Design the robot's lower side wall. Heights are from the floor, in mm. It stands round the base plate (top at 35) on eight welded-in angles and meets the cover at 178.

Outline, shared with the cover: 990 x 720; ends R560, corners R90.

Both ends, with angles counter-clockwise from the end's middle:
- safety edge at 56: M5 at ±6° and ±24°, 7 mm lead at -20°
- stop button, 22.3 hole, at 146, -27.5°
- sensor 60 x 24 at 108, middle

Front only: button at 146, 12°. Rear only: the same hole at -22.5°, 22.5° and 27.5°; charge socket 76 x 34 at 148, middle, with M5 screws 96 apart.

Each corner: lamp 144 x 18 at 149. Each side: M5 cover screws at 167, 262 either way from mid-length.

The wheels run 12 mm inside the sides, where nothing supports the wall. It takes knocks only. 200 a year.

All openings can be cut while the wall is flat, so I make it from one laser-cut band, rolled round the four corners and both ends. The outline develops to about 2.99 m, which a 3 m sheet still gives. The ends meet at the middle of the rear, where sensor and socket windows leave only some 83 mm to weld.

The sheet is S355, 2.5 mm thick, because the sides stand free past the wheels and must take knocks there. It is powder coated after welding.

The band runs from 35 mm to 177.7 mm, which leaves a 0.3 mm seam under the cover. Windows are 1 mm larger than what they take, and lamp slots 1 mm higher than the lamps; M5 screws get 5.5 mm holes, and the edge's lead gets 10 mm. The lower edge has a shallow arch at each wheel, 10 mm high.

The model, in CadQuery:

```python
"""Skirt."""

import math
import cadquery as cq

LENGTH = 990
WIDTH = 720
NOSE_R, CORNER_R = 560, 90  # front and rear are arcs in plan
SEAM_Z, SEAM_GAP = 178, 0.3  # the cover meets the skirt here
SKIRT_T = 2.5  # its long sides stand free past the wheels
ARCH_L, ARCH_H, ARCH_RAMP = 330, 10, 40  # shallow arch in the skirt at each drive wheel
LIGHT_Z = 149
LIGHT_H = 18
LIGHT_RUN = 27.5  # the slot's round ends lie this far past the corner's arc
COVER_SCREW_X, COVER_SCREW_Z = 262, 167
STOP_ANGLE, START_ANGLE, BUTTON_Z, BUTTON_HOLE = -27.5, 12, 146, 22.3  # angles on the nose's arc; IEC 60947 hole
SERVICE = {"Reset button": -22.5, "Rescue socket": 22.5, "Brake release switch": 27.5}  # on the rear arc
EYE_W, EYE_H, EYE_Z = 60, 24, 108  # window of the low obstacle sensor
SOCKET_W, SOCKET_H, SOCKET_Z, SOCKET_PITCH = 76, 34, 148, 96  # charge socket in the rear
EDGE_Z = 56
EDGE_SCREW_ANGLES, EDGE_LEAD_ANGLE = (-24, -6, 6, 24), -20
CLEARANCE = 25
BASE_T = 10
DECK = CLEARANCE + BASE_T
CLEAR = {3: 3.4, 4: 4.5, 5: 5.5, 6: 6.6, 8: 9, 10: 11}  # ISO 273 medium


def sin(degrees):
    return math.sin(math.radians(degrees))


def cos(degrees):
    return math.cos(math.radians(degrees))


def polar(r, degrees, centre=(0, 0)):
    return centre[0] + r * cos(degrees), centre[1] + r * sin(degrees)


SIDES = (1, -1)
NOSE_X = LENGTH / 2 - NOSE_R  # centre of the front arc
CORNER_Y = WIDTH / 2 - CORNER_R
NOSE_ANGLE = math.degrees(math.asin(CORNER_Y / (NOSE_R - CORNER_R)))
CORNER_X = NOSE_X + (NOSE_R - CORNER_R) * cos(NOSE_ANGLE)
LIGHT_ANGLE = (90 + NOSE_ANGLE) / 2
SKIRT_TOP = SEAM_Z - SEAM_GAP


def plan(out=0.0):
    """The body's outline from above, grown by out."""
    (x0, y0), (x1, y1), (x2, y2) = [polar(CORNER_R + out, a, (CORNER_X, CORNER_Y)) for a in (NOSE_ANGLE, LIGHT_ANGLE, 90)]
    return (
        cq.Workplane("XY", origin=(0, 0, DECK))
        .moveTo(x0, -y0)
        .threePointArc((LENGTH / 2 + out, 0), (x0, y0))
        .threePointArc((x1, y1), (x2, y2))
        .lineTo(-x2, y2)
        .threePointArc((-x1, y1), (-x0, y0))
        .threePointArc((-LENGTH / 2 - out, 0), (-x0, -y0))
        .threePointArc((-x1, -y1), (-x2, -y2))
        .lineTo(x2, -y2)
        .threePointArc((x1, -y1), (x0, -y0))
        .close()
    )


def on_nose(angle, z, end=0):
    """A workplane on the front (end 0) or rear (180) of the skirt: z points outward and y up."""
    way = angle + end
    return cq.Workplane(cq.Plane((*polar(NOSE_R, way, polar(NOSE_X, end)), z), (-sin(way), cos(way), 0), (cos(way), sin(way), 0)))


SKIRT_HOLES = [(BUTTON_HOLE, STOP_ANGLE, BUTTON_Z, end) for end in (0, 180)] + [(BUTTON_HOLE, START_ANGLE, BUTTON_Z, 0)]  # diameter, angle, height, end
SKIRT_HOLES += [(BUTTON_HOLE, a, BUTTON_Z, 180) for a in SERVICE.values()]
SKIRT_HOLES += [(CLEAR[5], a, EDGE_Z, end) for end in (0, 180) for a in EDGE_SCREW_ANGLES]
SKIRT_HOLES += [(10, EDGE_LEAD_ANGLE, EDGE_Z, end) for end in (0, 180)]
SKIRT_WINDOWS, WINDOW_R = (*[(EYE_W + 1, EYE_H + 1, EYE_Z, end) for end in (0, 180)], (SOCKET_W + 1, SOCKET_H + 1, SOCKET_Z, 180)), 4.5
LIGHT_SLOT_H = LIGHT_H + 1
SOCKET_ANGLE = math.degrees(SOCKET_PITCH / 2 / NOSE_R)
SKIRT_HOLES += [(CLEAR[5], s * SOCKET_ANGLE, SOCKET_Z, 180) for s in SIDES]


def light_slot():
    """What the slot of the front left light takes out of the skirt."""
    past = NOSE_ANGLE - math.degrees(LIGHT_RUN / NOSE_R)
    ends = [cq.Workplane("XZ", origin=(CORNER_X - LIGHT_RUN, WIDTH / 2, LIGHT_Z)), on_nose(past, LIGHT_Z)]
    slot = (
        cq.Workplane("XY", origin=(0, 0, LIGHT_Z))
        .polyline([
            polar(NOSE_R - 20, past, (NOSE_X, 0)),
            polar(NOSE_R + 60, past, (NOSE_X, 0)),
            (CORNER_X + 60, WIDTH),
            (CORNER_X - LIGHT_RUN, WIDTH),
            (CORNER_X - LIGHT_RUN, WIDTH / 2 - 40),
        ])
        .close()
        .extrude(LIGHT_SLOT_H / 2, both=True)
    )
    for end in ends:
        slot = slot.union(end.circle(LIGHT_SLOT_H / 2).extrude(6, both=True))
    return slot


slot = light_slot()
skirt = plan().extrude(SKIRT_TOP - DECK).cut(plan(-SKIRT_T).extrude(SKIRT_TOP - DECK))
arch = (
    cq.Workplane("XZ", origin=(0, 0, DECK))
    .polyline([(-ARCH_L / 2 - ARCH_RAMP, 0), (ARCH_L / 2 + ARCH_RAMP, 0), (ARCH_L / 2, ARCH_H), (-ARCH_L / 2, ARCH_H)])
    .close()
    .extrude(WIDTH, both=True)
)
skirt = skirt.cut(arch)
for side in (slot, slot.mirror("XZ")):
    skirt = skirt.cut(side).cut(side.rotate((0, 0, 0), (0, 0, 1), 180))
for d, angle, z, end in SKIRT_HOLES:
    skirt = skirt.cut(on_nose(angle, z, end).circle(d / 2).extrude(5, both=True))
cover_screws = (
    cq.Workplane("XZ")
    .pushPoints([(e * COVER_SCREW_X, COVER_SCREW_Z) for e in SIDES])
    .circle(CLEAR[5] / 2)
    .extrude(WIDTH, both=True)
)
skirt = skirt.cut(cover_screws)
for w, h, z, end in SKIRT_WINDOWS:
    window = cq.Sketch().rect(w, h).vertices().fillet(WINDOW_R)
    skirt = skirt.cut(on_nose(0, z, end).placeSketch(window).extrude(6, both=True))

result = skirt
```
